Anglers change a bait boat's battery through a hatch, often in the dark. The pack, 66 x 108 mm with 11 mm corner radii and 1.05 kg, goes down into an opening of 67 x 109 mm. We want a guide at each of the four corners that leads it in when it arrives up to 4 mm off to any side.

Datum: the opening's corner, at the top of the ABS shelves beside it. These run along the long sides only, from 0.5 mm outside the opening. Circuit boards stand 8.5 mm from its long sides. Along each side the guide may run 30 mm from the corner, and it may be 20 mm high. A clumsy angler pushes sideways with about 20 N at the top edge.

One shape should serve all four corners: 1,200 a year.

Half a millimetre of play a side is hard to hit by feel, so each corner gets a piece of funnel. Its inner faces start flush with the opening and lean out by 20°. Over 12 mm of height that catches 4.4 mm, a little more than asked.

The guide wraps the corner with two equal arms of 20 mm, so the same piece, turned by 90° steps, fits all four places. The inside corner is rounded to 6 mm, less than the pack's 11 mm, so the pack touches the flat faces first.

The wall is 2.4 mm thick. A solid foot, 4.5 mm wide and 6 mm high, stiffens it and gives the bond to the shelf. The arm across the short side has no shelf below it: 20 N, some 15 mm from the corner, bends it at about 300 N mm over 14 mm³, or 21 MPa. That is its weak spot. The top edge is cut off 5.6 mm outside the opening, clear of the boards.

It is printed in ABS, standing on its foot; a 20° lean needs no support.

CAD program (OpenSCAD, mm):

```openscad
// Battery guide. Stands at a corner of the battery's opening. The four make a funnel, which leads the pack in from 4 to any side.

$fn = 96;

GUIDE_HEIGHT = 12;
GUIDE_FLARE = 20;
GUIDE_LENGTH = 20;
GUIDE_WALL = 2.4;
GUIDE_FOOT = 4.5;
GUIDE_RIM = 5.6;

corner_radius = 6;
reach = -2 * GUIDE_LENGTH;

// The plan with its corner at the origin moved out by outset, and rounded.
module outline(outset, radius) {
    side = outset - reach;
    hull() {
        translate([outset - radius, outset - radius]) circle(radius);
        translate([reach, reach]) {
            square([side, side - radius]);
            square([side - radius, side]);
        }
    }
}

// A prism from low to high that leans out along both walls. Its corner keeps one radius all the way up.
module flared(low, high, outset, radius) {
    lean = tan(GUIDE_FLARE);
    multmatrix([
        [1, 0, lean, 0],
        [0, 1, lean, 0],
        [0, 0, 1, 0],
        [0, 0, 0, 1]
    ])
        translate([0, 0, low])
            linear_extrude(high - low)
                outline(outset, radius);
}

intersection() {
    difference() {
        union() {
            flared(0, GUIDE_HEIGHT, GUIDE_WALL / cos(GUIDE_FLARE), corner_radius + GUIDE_WALL);
            linear_extrude(GUIDE_HEIGHT / 2)
                outline(GUIDE_FOOT, corner_radius + GUIDE_FOOT);
        }
        flared(-1, GUIDE_HEIGHT + 1, 0, corner_radius);
    }
    translate([-GUIDE_LENGTH, -GUIDE_LENGTH, 0])
        cube([GUIDE_LENGTH + GUIDE_RIM, GUIDE_LENGTH + GUIDE_RIM, GUIDE_HEIGHT]);
}
```
